- Spacer ring between the metal head and the clear window of an underwater lamp.
- Datum: the head's front face, z = 0, 45 mm across with a 27.4 mm opening.
- In that face lies an O-ring, 30 × 1.5 mm, in a groove 1.1 mm deep; it seals against this part.
- The window is a plain disc, 45 × 3 mm, faced to thickness within 0.03 mm. A second 30 × 1.5 mm O-ring must seal it to this part.
- Four screws at radius 19.4 (20, 110, 200 and 290 degrees) have shoulders 3 mm in diameter and 8.0 mm long, which seat on the head. Tightening must not squeeze the window.
- A reflector, 27.1 mm across, passes through and reaches to z = 5.
- 5 bar outside, salt water. 40 a year.

The length is the critical size. Shoulders of 8.0 mm less a 3 mm window leave 5.0 mm; I make the ring 4.9 mm. The screws then always seat on metal, and the two O-rings take up the remaining 0.1 mm. The length is held to 0.03 mm, which facing on a lathe gives. 6061-T6, anodised, resists the water.

The bore is 27.4 mm, like the head's, so the reflector passes with 0.15 mm all round.

The front face has a groove 2.1 mm wide and 1.1 mm deep for the window's O-ring. With half the play at each ring, the squeeze is (1.5 − 1.15)/1.5 = 23%; it reaches 27% when the water closes the joint. The groove leaves a land of 1 mm toward the bore and 1 mm toward the 3.2 mm screw holes. The back stays plain, because the head holds that ring.

The model, in FreeCAD:

```python
"""Lamp bezel."""

import math
import FreeCAD as App
import Part
from FreeCAD import Vector

LAMP_D = 45
BEZEL_L = 4.9
LAMP_BORE = 27.4
LAMP_SCREW_R = 19.4
LAMP_SCREW_ANGLES = (20, 110, 200, 290)
SHOULDER_HOLE = 3.2
LAMP_SEAL, LAMP_GROOVE = (30, 1.5), (2.1, 1.1)


def polar(radius, angle):
    return radius * math.cos(math.radians(angle)), radius * math.sin(math.radians(angle))


def around(radius, angles, z=0):
    return [Vector(*polar(radius, a), z) for a in angles]


def face_groove(ring, groove, z):
    """A face groove for an O-ring (bore, cord), sunk below z."""
    r, (width, depth) = sum(ring) / 2, groove
    base = Vector(0, 0, z - depth)
    outer = Part.makeCylinder(r + width / 2, depth, base)
    inner = Part.makeCylinder(r - width / 2, depth, base)
    return outer.cut(inner)


LAMP_HOLES = around(LAMP_SCREW_R, LAMP_SCREW_ANGLES)

part = Part.makeCylinder(LAMP_D / 2, BEZEL_L)
part = part.cut(Part.makeCylinder(LAMP_BORE / 2, BEZEL_L))
part = part.cut(face_groove(LAMP_SEAL, LAMP_GROOVE, BEZEL_L))
for hole in LAMP_HOLES:
    part = part.cut(Part.makeCylinder(SHOULDER_HOLE / 2, BEZEL_L, hole))

result = part
Part.show(result)
```
